Sensors and wires enter a freeze dryer's vacuum chamber through three threaded ports, and a fourth of the same kind ends its drain tube, which makes 600 a year. Each takes a G3/8 male fitting with up to 12 mm of thread; at the chamber, a bonded washer of 17.3 mm inside and 23.8 mm outside diameter seals it, and a 9 mm sleeve runs on through the port. The port is welded either over a 13.0 mm hole in the chamber's 2 mm stainless wall, where insulation reaches 30 mm above the wall, or to a stainless tube of 16 mm outside and 13 mm inside diameter, where it passes through a grommet of 24 mm bore; it sees full vacuum, meltwater and -50 °C.

One shape serves both places because the hole and the tube's bore are both 13 mm. A spigot of 12.9 mm diameter and 2 mm length centres the socket in either, and in the chamber it ends level with the inside of the wall.

The material is stainless 304, which welds to both neighbours. It is turned from bar to 24 mm, which fills the grommet and leaves a flat outer face under the washer's sealing lip. Around the thread 3.7 mm of wall remains.

The body is 34 mm long, so its face stands 4 mm clear of the insulation and a spanner can reach the fitting. The G3/8 thread is 12 mm deep, with 4 mm of core-size bore beyond it for the tap to run out. From there a 10 mm bore passes the 9 mm sleeve. A 0.5 mm chamfer breaks the outer edge.

CAD program (OpenSCAD, mm):

```openscad
// Port socket.

$fn = 96;

SOCKET_D = 24;
SOCKET_L = 34;
SOCKET_BORE = 10;
SPIGOT_D = 12.9;
SPIGOT_L = 2;

// ISO 228 G3/8
G38 = 16.662;
G38_PITCH = 1.337;
G38_DEEP = 12;

core = (G38 - G38_PITCH) / 2;
tapped = SOCKET_L - G38_DEEP;
drilled = SOCKET_L - G38_DEEP - 4;

rotate_extrude()
    polygon([
        [SOCKET_BORE / 2, -SPIGOT_L],
        [SPIGOT_D / 2, -SPIGOT_L],
        [SPIGOT_D / 2, 0],
        [SOCKET_D / 2, 0],
        [SOCKET_D / 2, SOCKET_L - 0.5],
        [SOCKET_D / 2 - 0.5, SOCKET_L],
        [G38 / 2, SOCKET_L],
        [G38 / 2, tapped],
        [core, tapped],
        [core, drilled],
        [SOCKET_BORE / 2, drilled - 1],
    ]);
```
